Each two-bladed folding propeller on a spraying drone has a hub below its blades, and this part ties the blades together from above. From the shaft's axis, the blades turn on upright bushes at x = ±25 mm, whose tips are 6 mm across and rise 1.8 mm above the bushes' shoulders, the last 0.3 mm chamfered. The shoulders are level with the top of the blades' washers. An M4 bolt with a 12 mm washer clamps each bush. The hub's middle block, 29 mm wide, rises level with the top of the blades' washers and takes two M3 screws at y = ±10. The blade roots are rounded to 13 mm about their pivots and must fold 90° either way underneath. At 5,000 rpm each blade pulls outward with 1.3 kN, of which the hub takes half. The propeller works in spray mist, and 400 of these plates are needed a year.

With the hub alone, each bush would be a cantilever under the blade's pull. A plate across the top holds its other end, and the two blades then pull against each other through flat metal.

The plate is 2 mm 7075-T6. Half the pull is 650 N. Across the pivot hole about 39 mm² remains, so the stress is 17 MPa, and the bush's tip, which ends 0.2 mm below the plate's top and has a 0.3 mm chamfer, presses on 6 x 1.5 mm of hole with 72 MPa.

The ends have the blade roots' 13 mm radius, so they cover the washers without reaching past the roots. The middle widens to 29 mm, like the block below, and makes up for the two screw holes.

Pivot holes of 6.2 mm drop over both bushes despite the tolerance of a laser cut; the bolts then clamp the plate fast. A flat outline with four holes needs nothing more than laser cutting, tumbling and anodising.

The part in CadQuery (millimetres):

```python
"""Hub plate."""

import math

import cadquery as cq

CLEAR = {2.5: 2.9, 3: 3.4, 4: 4.5, 5: 5.5}
BLADE_PIVOT = 25
BLADE_ROOT_R = 13
HUB_NECK_R = 14
HUB_SCREW_Y = 10
HUB_PLATE_T = 2
BUSH_SPIGOT = 6
HUB_PLATE_PLAY = 0.2  # of the bushes' tips in the laser-cut plate
HUB_SCREWS = [(0, HUB_SCREW_Y), (0, -HUB_SCREW_Y)]
HUB_BLOCK_X = BLADE_PIVOT - BLADE_ROOT_R - 0.1
HUB_W = 2 * HUB_NECK_R + 1
BLADE_PIVOTS = [(BLADE_PIVOT, 0), (-BLADE_PIVOT, 0)]


def hub_plan(pivot_d):
    """Widest in the middle, round at the blade pivots."""
    end_x = BLADE_PIVOT + BLADE_ROOT_R * math.cos(math.radians(72))
    end_y = BLADE_ROOT_R * math.sin(math.radians(72))
    tip_x = BLADE_PIVOT + BLADE_ROOT_R
    return (
        cq.Workplane("XY")
        .moveTo(end_x, -end_y)
        .threePointArc((tip_x, 0), (end_x, end_y))
        .lineTo(HUB_BLOCK_X, HUB_W / 2)
        .lineTo(-HUB_BLOCK_X, HUB_W / 2)
        .lineTo(-end_x, end_y)
        .threePointArc((-tip_x, 0), (-end_x, -end_y))
        .lineTo(-HUB_BLOCK_X, -HUB_W / 2)
        .lineTo(HUB_BLOCK_X, -HUB_W / 2)
        .close()
        .pushPoints(BLADE_PIVOTS)
        .circle(pivot_d / 2)
        .pushPoints(HUB_SCREWS)
        .circle(CLEAR[3] / 2)
    )


plate = hub_plan(BUSH_SPIGOT + HUB_PLATE_PLAY).extrude(HUB_PLATE_T)

result = plate
```
